- Keeps a steel clamping plate from touching live contacts on the underside of a 12 V processor board.
- All positions from the processor's middle.
- Plate: 86 x 120 mm, corner radius 4, 1.5 thick, with a central window 36 x 40. Six collars, 5.5 mm outside, rise from it into the board at x = -34, 0, 34 and y = ±52.
- Board holes for the collars: 6 mm.
- Only 2.0 mm lies between the board and the earthed chassis floor, and the plate needs 1.5 of it. The plate must not touch the floor.
- Small parts sit on the board inside the plate's window.
- Clamped with about 380 N in all; warm, dry air, years of continuous use.
- 20,000 a year.

The plate leaves 0.5 mm of the 2.0 mm gap. A 0.2 mm film uses less than half of that and keeps the plate 0.3 mm off the floor. PET film insulates 12 V easily at that thickness and stays flat under the clamp.

It must also cover the plate's edges, where a burr could reach a contact. So it is 88 x 122 mm, 1 mm larger than the plate all round, and its window is 34 x 38, which laps 1 mm past the plate's window edge while leaving the parts inside free.

Six 6 mm holes match those in the board and clear the collars by 0.25 mm. The outline is flat with rounded corners, so a steel-rule die cuts it in one stroke.

The model, in OpenSCAD:

```openscad
// Insulator. Keeps the backplate off the board's vias.

$fn = 96;

FILM_T = 0.2;
SINK_W = 90;
SINK_L = 118;
SINK_SCREWS = [for (x = [-34, 0, 34], y = [-52, 52]) [x, y]];

module window() {
    offset(r = 2) offset(delta = -2)
        square([34, 38], center = true);
}

module film() {
    linear_extrude(FILM_T)
        difference() {
            offset(r = 5) offset(delta = -5)
                square([SINK_W - 2, SINK_L + 4], center = true);
            window();
            for (p = SINK_SCREWS)
                translate(p) circle(d = 6);
        }
}

film();
```
